A pull rod moves a welding robot's forearm, and at each end its eye turns in a fork on this pin. Distances run along the pin from the eye's middle. On one side the fork's ear lies from 24 to 38 mm and has a 28 mm bore; on the other it lies from 27 to 38 mm and has a 20 mm bore. Two taper roller bearings with 20 mm bores have their inner rings from 2 to 17 mm each side, a ring between them, and a loose spacer from 17 to 27 mm on the small-bore side. The pin must clamp the rings without drawing the ears together. The rod pulls and pushes with up to 16.9 kN, uncovered, in weld spatter. 2,000 a year.

Clamp the bearings, but leave the fork unbent: that decides the steps. The pin is turned from quenched and tempered 42CrMo4 and blackened.

A 28 mm pilot slides through the large bore, and its shoulder stops 17 mm from the middle, against the first inner ring. From there a 20 mm shank runs through rings, spacer and small-bore ear to an M16 thread for a locknut on a 3 mm washer. The nut pulls that stack against the shoulder. The 36 mm head stays 1 mm off its ear, so the ears aren't drawn together.

Taking the load at the bearings' middles, the shank sees about 8.25 kN × 23 mm = 190 N m, or 240 MPa on 20 mm. The tempered steel carries that, and the clamped rings help.

Two flats 30 mm apart on the head take a spanner. A 13 mm neck gives the thread tool its run-out.

CAD program (build123d, mm):

```python
"""Link pin. z runs from the head's outer face to the thread's end; the eye's middle is at z = 45."""

import math
from typing import NamedTuple
from build123d import *

STOCK = 3  # on cast faces that are machined
PIN_D, PIN_PILOT_D = 20, 28
DOWN = (0, 0, -1)


def on(point, normal):
    """The work plane of a face at that point, looking that way."""
    return Plane(point, (0, 1, 0) if normal[0] else (1, 0, 0), normal)


def grid(across, along):
    return tuple((i * across / 2, j * along / 2) for i, j in ((1, 1), (-1, 1), (-1, -1), (1, -1)))


def corners(width, height, radius, x=0, y=0):
    """The four circles that a rounded rectangle is drawn round."""
    return [(x + u, y + v, radius) for u, v in grid(width - 2 * radius, height - 2 * radius)]


def band(circles, inset=0.0, at=Plane.XY):
    """The sketch that a band takes round circles (x, y, radius), anticlockwise. A negative radius is a hollow."""
    circles = [(Vector(x, y), r - inset) for x, y, r in circles]
    normals = []
    for (a, r), (b, s) in zip(circles, circles[1:] + circles[:1]):
        normals.append((b - a).normalized().rotate(Axis.Z, -math.degrees(math.acos((r - s) / (b - a).length))))
    edges = []
    for k, (centre, r) in enumerate(circles):
        came, goes, (after, s) = normals[k - 1], normals[k], circles[(k + 1) % len(circles)]
        edges += [Edge.make_tangent_arc(centre + came * r, came.rotate(Axis.Z, 90), centre + goes * r), Edge.make_line(centre + goes * r, after + goes * s)]
    return Face(Wire(edges)).moved(at.location)


def prism(circles, at, height, draft=0.0):
    """A band extruded from a plane."""
    with BuildPart() as solid:
        if draft:
            loft([band(circles, 0, at), band(circles, abs(height) * math.tan(math.radians(draft)), at.offset(height))], ruled=True)
        else:
            extrude(band(circles, 0, at), height, dir=at.z_dir)
    return solid.part


def spun(points, at=Plane.XY):
    """A profile of (diameter, height) or (diameter, height, corner radius), revolved about the plane's normal."""
    with BuildPart() as solid:
        with BuildSketch(Plane(at.origin, at.x_dir, -at.y_dir)) as profile:
            Polygon(*[(p[0] / 2, p[1]) for p in points], align=None)
            for d, z, radius in [p for p in points if len(p) == 3]:
                fillet(profile.vertices().sort_by_distance((d / 2, z, 0))[0], radius)
        revolve(axis=Axis(at.origin, at.z_dir))
    return solid.part


class Turned(NamedTuple):
    """A turned piece from z = 0 up. Outside and inside are steps of (diameter, height at which it ends)."""
    outside: tuple
    inside: tuple = ()
    lead: float = 0.5

    @property
    def length(self):
        return self.outside[-1][1]

    def contour(self, inner=False):
        """Points (diameter, z), with a lead-in chamfer on each corner that stands out."""
        steps, way = ((self.inside or ((0, self.length),)), -1) if inner else (self.outside, 1)
        points, start = [], 0
        for k, (d, end) in enumerate(steps):
            free = [d > 0 and (not 0 <= n < len(steps) or way * (d - steps[n][0]) > 2 * self.lead) for n in (k - 1, k + 1)]
            points += [(d - 2 * way * self.lead, start), (d, start + self.lead)] if free[0] else [(d, start)]
            points += [(d, end - self.lead), (d - 2 * way * self.lead, end)] if free[1] else [(d, end)]
            start = end
        return points

    def bore(self):
        return spun([(0, 0), *self.contour(True), (0, self.length)])

    def solid(self, z=0):
        return spun(self.contour() + self.contour(True)[::-1], Plane.XY.offset(z))


class Flat(NamedTuple):
    """An oblong face or pocket, milled to depth under a plane."""
    at: Plane
    width: float
    height: float
    depth: float = 0
    radius: float = 10
    over: float = STOCK + 1
    open: tuple = (0, 0)

    def solids(self):
        return prism(corners(self.width, self.height, self.radius), self.at.offset(-self.depth), self.depth + self.over).solids()

    def core(self):
        """The pocket as it is cast."""
        return prism(corners(self.width - 2 * STOCK, self.height - 2 * STOCK, self.radius - STOCK), self.at.offset(STOCK - self.depth), self.depth + STOCK)


def machine(*features):
    """Takes the features out of the piece that is being built."""
    add([solid for feature in features for solid in feature.solids()], mode=Mode.SUBTRACT, clean=False)


PIN_HEAD_T, PIN_FLATS = 6, 30
LINK_PIN = Turned(((36, PIN_HEAD_T), (PIN_PILOT_D - 0.02, 28), (PIN_D - 0.01, 82), (13, 86), (16, 108)), lead=1)
PIN_CUTS = {f"flat {k + 1}": Flat(on((side * (PIN_FLATS / 2 + 8), 0, 0), DOWN), 16, 44, PIN_HEAD_T + 0.5, 6, 1) for k, side in enumerate((1, -1))}

with BuildPart() as piece:
    add(LINK_PIN.solid())
    machine(*PIN_CUTS.values())

result = piece.part
```
